This is the left lengthwise member of a spraying drone's centre frame. It joins the front and rear end frames and carries the tank and battery. Datum: the beam's middle.

- The end frames' faces are 242 mm ahead and behind. A spigot 44 mm long and 51.8 mm high enters each end, its outer face 12 mm outboard, with M5 threads at 208 and 230 mm, 14 mm above and below.
- Seats 30 mm above: load cell, M4 at -69 and -21; battery guide, M4 at -199 and -143. The guide also hangs down 15.2 mm inboard.
- Seats 30 mm below: tank keepers, M4 at -5 and 105, 5 mm outboard.
- Seats 15 mm outboard: arm supports, M3 at 75 and -135, 20 mm above and below.
- Signal leads run lengthwise inside; one enters from above at 10 mm.
- Bending: 210 N m near the load cell, 150 N m at the ends.
- Outdoors, with farm chemicals. 50,000 a year.

Seats on three sides, spigots at the ends and leads inside call for a straight hollow box. An extrusion in 6061-T6 gives that section at once; sawing to 484 mm and drilling in a jig finish it, and paint protects it.

The seats set the outside at 30 x 60 mm. I make the top and bottom 4 mm thick and the sides 3 mm. The thicker walls lie where bending works and give the M4 screws nearly six turns of thread. Section modulus is 8,600 mm³, so 210 N m gives 24 MPa.

The ends work harder. Four M5 screws on a 22 x 28 mm rectangle take 150 / (4 x 0.0178) = 2.1 kN each if the spigot itself carries nothing. That is 140 MPa of bearing in the 3 mm wall, which this alloy accepts. These holes are 5.5 mm clearance; the M3 and M4 holes are tapped. A 9 mm hole in the top admits the load cell's lead.

The part in CadQuery (millimetres):

```python
"""Side beam left."""

import cadquery as cq

SIDES = (1, -1)
CLEAR = {3: 3.4, 4: 4.5, 5: 5.5}  # clearance holes
BEAM_W = 30
BEAM_H = 60
BEAM_SIDE = 3
BEAM_CAP = 4
BEAM_TOP = BEAM_H / 2
PIN_Y = 245
WEB = 3
BEAM_END = PIN_Y - WEB
BEAM_SCREWS = [(y, z) for y in (208, 230) for z in (-14, 14)]
CELL_Y = -45
CELL_HOLES = (-24, 24)
GUIDE_HOLES = (-28, 28)
CRADLE_Y = (75, -135)  # cradles of the rear arms and clips of the front arms
CRADLE_HOLES = (-20, 20)
BEAM_WAY = 10
BATTERY_Y = -171
KEEPER_Y = (-5, 105)
KEEPER_SCREW = 5  # outboard of the beam's middle

side = -1
depth = BEAM_CAP + 1

outer_face = cq.Workplane("YZ", origin=(side * BEAM_W / 2, 0, 0))
top_face = cq.Workplane("XY", origin=(0, 0, BEAM_TOP))
bottom_face = cq.Workplane("XY", origin=(0, 0, -BEAM_TOP))

bore = (
    cq.Workplane("XY")
    .box(BEAM_W - 2 * BEAM_SIDE, 2 * BEAM_END, BEAM_H - 2 * BEAM_CAP)
    .edges("|Y")
    .fillet(0.4)
)

beam = cq.Workplane("XY").box(BEAM_W, 2 * BEAM_END, BEAM_H).edges("|Y").fillet(2).cut(bore)

beam = (
    beam.copyWorkplane(outer_face)
    .pushPoints([(end * y, z) for end in SIDES for y, z in BEAM_SCREWS])
    .circle(CLEAR[5] / 2)
    .cutBlind(-side * depth)
    .copyWorkplane(outer_face)
    .pushPoints([(y, z) for y in CRADLE_Y for z in CRADLE_HOLES])
    .circle(3 / 2)
    .cutBlind(-side * depth)
)

beam = (
    beam.copyWorkplane(top_face)
    .pushPoints([(0, y) for y in [CELL_Y + v for v in CELL_HOLES] + [BATTERY_Y + v for v in GUIDE_HOLES]])
    .circle(4 / 2)
    .cutBlind(-depth)
    .copyWorkplane(top_face)
    .pushPoints([(0, BEAM_WAY)])
    .circle(9 / 2)
    .cutBlind(-depth)
)

beam = (
    beam.copyWorkplane(bottom_face)
    .pushPoints([(side * KEEPER_SCREW, y) for y in KEEPER_Y])
    .circle(4 / 2)
    .cutBlind(depth)
)

result = beam
```
